A drone's propeller motor has an outer bell that turns round a fixed hub, and this shaft ties the bell to the hub's bearings and centres the propeller. Upwards from the lower face of the lower bearing, it passes a bearing with a 10 mm bore from 0 to 6 mm, another from 21.2 to 26.2, a wave spring that pushes this bearing and the bell apart with 15 N, and the aluminium bell's 10 mm bore from 27 to 38, on which lies a 4 mm propeller strap with a reamed 13 mm hole; 5 mm are free below the bearings. The bell drives the strap directly, so the shaft carries no drive torque, but it must hold up to 118 N of lift at up to 6,200 rpm, outdoors in spray; 6,000 shafts are needed a year.

Lift tries to pull the bell off the top and the shaft out of its bearings, so both ends get a positive stop. A head 12.98 mm across and 2 mm high lies on the bell, and a circlip sits in a 9.6 mm groove under the lower bearing. The groove's shoulder has 5.8 mm² of face, so the lift and the spring's 15 N, 133 N together, press on it with 23 MPa.

The head is also the propeller's pilot, with 0.02 mm of play in the 13 mm hole. The journal is 9.98 mm and slides through both bearings; above them the shaft grows to 10.03 mm for a press fit in the bell.

Such fits need grinding. I turn the shaft from 420 stainless bar with stock left on, harden it to 48 HRC against wear and fretting, and grind the seats and the head. If the bell's seat ran right up to the head, the wheel would leave a radius in the corner that keeps the head off the bell. So a relief groove lies there, 1.5 mm wide and 0.2 mm deep, turned with corners of 0.1 mm radius, which stay inside the bell's bore; 9.5 mm of the press fit are left. The steel also resists rust, but fertiliser has to be tested on it. It is 43 mm long, with a chamfer at the foot that leads it into the bearings.

The part in CadQuery (millimetres):

```python
"""Motor shaft. The lower face of the lower bearing is at z = -1."""

import cadquery as cq

HUB_FROM = -1
UPPER_BEARING = (10, 12.9, 19, 5)
UPPER_BEARING_Z = 20.2
PRELOAD_H = 0.8
BELL_TOP = 37
SHAFT_D, SHAFT_HEAD, SHAFT_END, CIRCLIP_T = 10, (12.98, 2), -4, 1
BELL_NOSE_Z = UPPER_BEARING_Z + UPPER_BEARING[3] + PRELOAD_H
SHAFT_PRESS, JOURNAL_D, CIRCLIP_GROOVE = 0.03, SHAFT_D - 0.02, 9.6  # the journal slides into the bearings, with a low-strength retaining compound
RELIEF_W, RELIEF_DEPTH = 1.5, 0.2  # lets the grinding wheel run out under the head; its corners have a radius of 0.1
SHAFT_PROFILE = [(JOURNAL_D / 2 - 0.5, SHAFT_END), (JOURNAL_D / 2, SHAFT_END + 0.5), (JOURNAL_D / 2, BELL_NOSE_Z - 0.6), ((SHAFT_D + SHAFT_PRESS) / 2, BELL_NOSE_Z - 0.1),
                 ((SHAFT_D + SHAFT_PRESS) / 2, BELL_TOP - RELIEF_W), *[((SHAFT_D + SHAFT_PRESS) / 2 - RELIEF_DEPTH, z) for z in (BELL_TOP - RELIEF_W, BELL_TOP)],
                 (SHAFT_HEAD[0] / 2, BELL_TOP), (SHAFT_HEAD[0] / 2, BELL_TOP + SHAFT_HEAD[1])]

shaft = (
    cq.Workplane("XZ")
    .polyline([(0, SHAFT_END), *SHAFT_PROFILE, (0, BELL_TOP + SHAFT_HEAD[1])])
    .close()
    .revolve(360, (0, 0, 0), (0, 1, 0))
)
circlip_groove = (
    cq.Workplane("XY", origin=(0, 0, HUB_FROM - CIRCLIP_T - 0.1))
    .circle((SHAFT_D + 2) / 2)
    .circle(CIRCLIP_GROOVE / 2)
    .extrude(CIRCLIP_T + 0.1)
)

result = shaft.cut(circlip_groove)
```
